- Gives a granite measuring machine its M6 threads. Guards, brackets, end plates and buffer blocks are screwed to the stone through it.
- Sits in a blind hole that the stone works drills 0.2 mm wider than the part. The hole may be up to 20 mm across and 26 mm deep: behind one end plate, the counterbores of the beam's bolts begin 29 mm in.
- Screws reach 10 to 13 mm below the stone's face and are tightened to 8 N m.
- The screwed-on piece must rest on the stone, not on this part.
- Indoors, with damp air and coolant mist. It can't be replaced once the stone is lapped.
- 4,350 a year.

At 8 N m an M6 screw pulls with about 8 / (0.2 x 0.006) = 6.7 kN, and the stone can only hold that through adhesive. A bush 16 mm across and 25 mm long has 1,257 mm² of side, so the bond sees 5.3 MPa. A groove 2 mm wide and 0.8 mm deep near the bottom fills with adhesive and keys the bush.

The thread is 15 mm deep. The bush sits 0.5 mm below the face, so the longest screw uses 12.5 mm of it. The bottom is closed, which keeps adhesive out of the thread.

It is turned from stainless 303 bar and tapped. This steel cuts freely and needs no plating in a place where rust could never be reached.

The model, in build123d:

```python
"""Insert M6."""

import math
from collections import namedtuple
from build123d import *

INSERTS = {8: (20, 40, 20), 6: (16, 25, 15), 4: (8, 20, 12)}  # thread: diameter, length, thread's depth
X, Y, Z = Vector(1, 0, 0), Vector(0, 1, 0), Vector(0, 0, 1)
COARSE = {2: 0.4, 3: 0.5, 4: 0.7, 5: 0.8, 6: 1, 8: 1.25, 10: 1.5}
Bore = namedtuple("Bore", "at way d deep thru pitch thread seat sink ream cone", defaults=(False, 0, 0, None, 0, False, 90))


def on(at, z=Z, x=None):
    """The place at a point, with its z along a direction."""
    z = Vector(z)
    return Location(Plane(origin=tuple(at), x_dir=x or (Y if abs(z.X) > 0.5 else X), z_dir=z))


def turned(points, mode=Mode.ADD):
    """A profile of (radius, z) revolved about z."""
    with BuildSketch(Plane.XZ) as profile:
        Polygon(*[p for p, q in zip(points, points[1:] + points[:1]) if p != q], align=None)
    revolve(profile.sketch, Axis.Z, mode=mode)


def point(d, angle=118):
    """The length of a drill's or a countersink's point."""
    return d / 2 / math.tan(math.radians(angle / 2))


def cutter(hole):
    """The room that a drilled hole takes, along +z from its mouth."""
    r, core = hole.d / 2, (hole.d - hole.pitch) / 2
    mouth = [(r, 0)]
    if hole.seat:
        mouth = [(hole.seat[0] / 2, 0), (hole.seat[0] / 2, hole.seat[1]), (r, hole.seat[1])]
    elif hole.sink:
        mouth = [(hole.sink / 2, 0), (r, point(hole.sink - hole.d, hole.cone))]
    if hole.thru:
        floor = [(r, hole.deep), (0, hole.deep)]
    else:
        floor = [(r, hole.thread), (core, hole.thread)] * bool(hole.pitch) + [(core, hole.deep), (0, hole.deep + point(2 * core))]
    with BuildPart() as room:
        turned([(0, 0), *mouth, *floor])
    return room.part


thread = 6

d, length, deep = INSERTS[thread]
r, pitch = d / 2, COARSE[thread]
with BuildPart() as bush:
    turned([(0, 0), (r, 0), (r, 4 - length), (r - 0.8, 4 - length), (r - 0.8, 2 - length), (r, 2 - length), (r, -length), (0, -length)])  # the groove keys the adhesive
    with Locations(on((0, 0, 0), -Z)):
        add(cutter(Bore(None, None, thread, deep + 3 * pitch, pitch=pitch, thread=deep)), mode=Mode.SUBTRACT)

result = bush.part
```
